Under the soft glove of a prosthetic hand, the palm side needs a hard skin over motors and wiring.

Datum: wrist axis at the hand's rear face; x to the fingers, y to the back, z to the thumb's side.
- The glove's inside is a given hand form, about 55 mm wide at the wrist and 87 mm at the knuckles. The part should support it closely.
- A matching back cover ends at y = -2.85.
- The glove's rear lip ends at x = 1.5. By x = 74, the fingers' mounting plate is 83 mm wide and almost fills the glove, so the part must end at x = 72.
- The frame offers two faces at x = 64, y = -12, z = ±29, with 1.8 mm pilots for 2.2 by 6.5 mm tapping screws.
- The thumb swings out through the palm: keep clear x = 10 to 60, on the thumb's side of z = -12.
- A key must reach two radial wrist screws at x = 9, each 30° to the palm side of the z axis.
- Grasped objects press with up to 40 N.
- Make 40 a year; it comes off for service.

The shape is a free-form hand surface with a large opening, and only 40 are needed, so it is printed in nylon.

Away from the ball of the thumb, its outside follows the glove's inside with 0.1 mm of play, so the glove lies on a firm base. The wall is 1.6 mm: a curved shell that spreads the press of a grasped object, and takes little room from the motors. The edge stops at y = -3.15, which leaves a 0.3 mm seam to the back cover.

The opening runs from x = 9 to 60.5 and from z = -13 out through the thumb's side. Its two inner corners are rounded by 4 mm, so they do not start a crack. The glove rubs on the wall as the thumb moves, and square corners and edges could cut it. So the corners at the seam and at the key's notch are rounded by 1 mm. All outer edges, with the rims of the holes, are square in the model, and are rounded by 0.4 mm with a file and fine abrasive paper after printing, which is little work on 40 covers a year. One screw's hole lies only 1.1 mm from the opening, and two rounds of 0.5 mm would almost meet there. The back cover's edge along the opening touches the glove too: its designer is asked to round it by 0.4 mm as well. Two 8 mm posts reach down to the frame, with the screw heads sunk inside them, out of the glove's way. Two 6.4 mm holes, one of which runs into the opening, let the key through to the wrist screws.

The model, in CadQuery:

```python
"""Palm cover. Open where the thumb swings"""

import math
import cadquery as cq

COVER_WALL = 1.5
PALM_WALL = 1.7
PALM_ROWS = ((0, -29, 29, -29, 29, 2, 2), (8, -30, 28, -32, 32, 2.1, 2.1), (18, -31, 26, -38, 36, 2.4, 2.4), (30, -32, 24, -42, 39, 2.7, 2.5),
             (43, -31, 22, -44, 41, 3.2, 3.2), (58, -25, 20, -45, 43, 4.6, 4.8), (72, -21, 19, -45, 45, 6, 6), (87.5, -18, 19, -45, 45, 6, 6))
HAND_SCREW_X = 9
HAND_SCREW_ANGLES = (0, 120, 240)
PALM_DECK_Y = -12
PALM_HUB_D = 30
PALM_SEAM_Y = -3
PALM_COVER_END = 72
PALM_SCREW = (64, PALM_DECK_Y, 29)


def polar(radius, angle):
    return radius * math.cos(math.radians(angle)), radius * math.sin(math.radians(angle))


def section(x, y0, y1, z0, z1, above, below):
    """The outline of one row: a full ellipse."""
    points = []
    for k in range(32):
        c, s = polar(1, k * 360 / 32 - 90)
        power = above if s > 0 else below
        r = (abs(c) ** power + abs(s) ** power) ** (-1 / power)
        points.append(cq.Vector(x, (y0 + y1 + c * r * (y1 - y0)) / 2, (z0 + z1 + s * r * (z1 - z0)) / 2))
    return cq.Wire.assembleEdges([cq.Edge.makeSpline(points, periodic=True, parameters=list(range(33)))])


def even(rows):
    """Rows at even steps, on curves that pass through the given ones without overshooting."""
    steps = [math.hypot(b[0] - a[0], max(abs(v - u) for u, v in zip(a[1:], b[1:]))) for a, b in zip(rows, rows[1:])]
    rates = [[(v - u) / h for u, v in zip(a, b)] for a, b, h in zip(rows, rows[1:], steps)]
    slopes = [rates[0], *([2 * p * q / (p + q) if p * q > 0 else 0 for p, q in zip(a, b)] for a, b in zip(rates, rates[1:])), rates[-1]]
    out, count = [], min(2 * len(rows), 28)
    for i in range(count):
        s, k = i * sum(steps) / (count - 1), 0
        while k < len(steps) - 1 and s > steps[k]:
            s, k = s - steps[k], k + 1
        t, h = s / steps[k], steps[k]
        out.append([(1 + 2 * t) * (1 - t) ** 2 * a + t * (1 - t) ** 2 * h * p + t * t * (3 - 2 * t) * b + t * t * (t - 1) * h * q
                    for a, b, p, q in zip(rows[k], rows[k + 1], slopes[k], slopes[k + 1])])
    return out


def body(rows, wall):
    """The room inside a wall of the smooth solid along x through rows."""

    def inset(k, i):
        a, b = rows[max(k - 1, 0)], rows[min(k + 1, len(rows) - 1)]
        return wall * math.hypot(1, (b[i] - a[i]) / (b[0] - a[0]))

    first, *middle, last = [(r[0], r[1] + inset(k, 1), r[2] - inset(k, 2), r[3] + inset(k, 3), r[4] - inset(k, 4), *r[5:]) for k, r in enumerate(rows)]
    head = (first[0] - wall / 10, *first[1:])
    tail = (last[0] + wall / 10, *last[1:])
    return cq.Workplane(obj=cq.Solid.makeLoft([section(*r) for r in even([head, *middle, tail])]))


def block(x, y, z):
    """A box between two limits on each axis."""
    size = [max(v) - min(v) for v in (x, y, z)]
    return cq.Workplane(origin=(min(x), min(y), min(z))).box(*size, centered=False)


def palm_rods(d, start=0):
    """Rods along both palm screws, from start below the deck."""
    x, y, z = PALM_SCREW
    return (
        cq.Workplane("XZ", origin=(0, y - start, 0))
        .pushPoints([(x, z), (x, -z)])
        .circle(d / 2)
        .extrude(30 - start)
    )


def hand_seat(angle, height=0):
    """A workplane on a screw of the hand that looks outward."""
    y, z = polar(PALM_HUB_D / 2 - 1 + height, angle)
    return cq.Workplane(cq.Plane(origin=(HAND_SCREW_X, y, z), xDir=(-1, 0, 0), normal=(0, *polar(1, angle))))


def palm_shell(outline):
    """One half of the hard palm under the rubber cover, with two sunk screws, and holes through which a key reaches the hand's screws."""
    return (
        body(PALM_ROWS, COVER_WALL + 0.1)
        .cut(body(PALM_ROWS, COVER_WALL + PALM_WALL))
        .union(palm_rods(8).intersect(body(PALM_ROWS, COVER_WALL + PALM_WALL / 2)))
        .cut(palm_rods(2.6))
        .cut(palm_rods(4.8, 2))
        .cut(hand_seat(HAND_SCREW_ANGLES[2]).circle(3.2).extrude(30))  # the other one is the notch in the outline
        .intersect(outline)
    )


# The key's hole where it runs into the opening, with a round mouth
mouth_y = math.sqrt((3.2 + 1) ** 2 - 1)
touch_x, touch_y = 3.2 / 4.2, mouth_y * 3.2 / 4.2
notch = (
    hand_seat(HAND_SCREW_ANGLES[1], 6)
    .moveTo(-5, -5)
    .lineTo(0, -5)
    .lineTo(0, -mouth_y)
    .tangentArcPoint((touch_x, -touch_y), relative=False)
    .tangentArcPoint((touch_x, touch_y), relative=False)
    .tangentArcPoint((0, mouth_y), relative=False)
    .lineTo(0, 5)
    .lineTo(-5, 5)
    .close()
    .extrude(24)
)

# What the cover keeps of the shell. Its corners are rounded here; the outer edges are rounded by 0.4 mm by hand after printing
trim = (
    block((COVER_WALL + 0.3, PALM_COVER_END), (PALM_SEAM_Y - 0.15, -60), (-60, 60))
    .cut(block((9, 60.5), (-70, 10), (-13, 70)).edges("|Y").fillet(4))
    .faces(">Y")
    .edges()
    .fillet(1)
    .cut(notch)
)

result = palm_shell(trim)
```
